A slim upright post, 281 high, needs a stiffener on its front, because a plate lands on a bracket behind its top with up to 126 N. Datum: the corner where the post's front meets the foot plate's top; x away from the post, z up, y sideways from the middle, mm.

The post has M6 screws coming through it at y 0, z 55 and 165. The foot plate reaches 50 in front of the post, and M6 screws come up through it at y 0, x 14 and 36. The foot itself is screwed down from above at x 9 and 39, y ±17. Those heads sit in 11 mm counterbores, and a long key must get down to them past the stiffener.

Indoor use, 20 a year.

The foot's own screws limit the width: their counterbores begin 11.5 mm from the middle. A rib 12 mm thick leaves 5.5 mm beside them for the key, and still has 3 mm of metal on each side of its M6 threads.

It uses the full 50 mm of the foot and rises to 200 mm, so that the upper screw at 165 mm has metal above it. The front edge is upright for 40 mm, then slopes back to 20 mm at the top. At the upper screw the rib is still 26 mm deep, enough for a thread of 14 mm and its core hole.

The outline is milled from 6061 plate lying flat. The back and the foot edge are then tapped, two threads each. These two edges must be square, since they set the post upright. The rib is anodised.

CAD program (build123d, mm):

```python
"""Rib."""

from collections import namedtuple
from build123d import *

DOWN = (0, 0, -1)
LEFT = (-1, 0, 0)
SUNK = (Align.CENTER, Align.CENTER, Align.MAX)
Thread = namedtuple("Thread", "pitch clearance head counterbore counterbore_depth key")  # ISO 4762, ISO 273
METRIC = {4: Thread(0.7, 4.5, 7, 8, 4.4, 3), 5: Thread(0.8, 5.5, 8.5, 9.5, 5.4, 4),
          6: Thread(1, 6.6, 10, 11, 6.5, 5), 8: Thread(1.25, 9, 13, 15, 8.6, 6)}
COUNTERSINK = 2.24  # ISO 10642, times the thread
RUN_OUT = 2  # pitches of core hole under a blind thread
REAM_STOCK, REAM_RUN_OUT = 0.2, 0.5  # a reamed hole's drill is so much smaller, and goes so much deeper
LEAD_IN = 0.5
DOWEL_LEAD_IN = 0.3
SLOT_PLAY, SLOT_TRAVEL = 0.03, 2  # a slot takes up the spacing of two dowels: it is so much wider than its dowel, and so much longer than wide
ALU_TAP = 14
Holes = namedtuple("Holes", "kind d face points depth through pitch", defaults=(True, None))


def tapped(d, face, points, depth, through=False, pitch=None):
    return Holes("tapped", d, face, points, depth, through, pitch or METRIC[d].pitch)


def reamed(d, face, points, depth, through=False):
    return Holes("reamed", d, face, points, depth, through)


RIB_L, RIB_T, RIB_H, RIB_TOP, RIB_TOE = 50, 12, 200, 20, 40
RIB_BOLTS = (14, 36)
RIB_BACK_BOLTS = (55, 165)
RIB_HOLES = [tapped(6, DOWN, [(x, 0, 0) for x in RIB_BOLTS], ALU_TAP), tapped(6, LEFT, [(0, 0, z) for z in RIB_BACK_BOLTS], ALU_TAP)]


def profile(plane, corners):
    """A sketch on plane through corners (u, v), or (u, v, radius) where one is rounded."""
    with BuildSketch(plane) as sketch:
        Polygon(*[c[:2] for c in corners], align=None)
        for u, v, radius in (c for c in corners if len(c) == 3):
            fillet(sketch.vertices().sort_by_distance((u, v, 0))[0], radius)
    return sketch.sketch


def lead_in(d, mouths, size=LEAD_IN):
    """Chamfers the mouths (point, outward direction) of a bore."""
    with Locations(*[Plane(point, z_dir=face) for point, face in mouths]):
        Cone(d / 2 - size, d / 2 + size, 2 * size, align=SUNK, mode=Mode.SUBTRACT)


def dowel_slot(holes):
    """The slot of a locating pair, with its lead-in."""
    first, second = map(Vector, holes.points)
    mouth = Plane(second, x_dir=first - second, z_dir=holes.face)
    for wider, depth, taper in ((0, holes.depth, 0), (2 * DOWEL_LEAD_IN, DOWEL_LEAD_IN, 45)):
        with BuildSketch(mouth) as slot:
            SlotCenterToCenter(SLOT_TRAVEL, holes.d + SLOT_PLAY + wider)
        extrude(slot.sketch, depth, dir=-mouth.z_dir, taper=taper, mode=Mode.SUBTRACT)


def drill(*groups):
    for holes in groups:
        if holes.kind == "located":
            dowel_slot(holes)
            holes = reamed(holes.d, holes.face, holes.points[:1], holes.depth)
        with Locations(*[Plane(point, z_dir=holes.face) for point in holes.points]):
            screwed = holes.kind in ("counterbored", "countersunk")
            Cylinder((METRIC[holes.d].clearance if screwed else holes.d) / 2, holes.depth, align=SUNK, mode=Mode.SUBTRACT)
            if holes.kind == "counterbored":
                Cylinder(METRIC[holes.d].counterbore / 2, METRIC[holes.d].counterbore_depth, align=SUNK, mode=Mode.SUBTRACT)
            if holes.kind == "countersunk":
                Cone(holes.d / 2, COUNTERSINK * holes.d / 2, (COUNTERSINK - 1) * holes.d / 2, align=SUNK, mode=Mode.SUBTRACT)
            if holes.kind == "tapped" and not holes.through:
                Cylinder((holes.d - holes.pitch) / 2, holes.depth + RUN_OUT * holes.pitch, align=SUNK, mode=Mode.SUBTRACT)
            if holes.kind == "reamed" and not holes.through:
                Cylinder((holes.d - REAM_STOCK) / 2, holes.depth + REAM_RUN_OUT, align=SUNK, mode=Mode.SUBTRACT)
        if holes.kind == "reamed":
            lead_in(holes.d, [(point, holes.face) for point in holes.points], DOWEL_LEAD_IN)


with BuildPart() as rib:
    extrude(profile(Plane.XZ, [(0, 0), (RIB_L, 0), (RIB_L, RIB_TOE), (RIB_TOP, RIB_H), (0, RIB_H)]), RIB_T / 2, both=True)
    drill(*RIB_HOLES)

result = rib.part
```
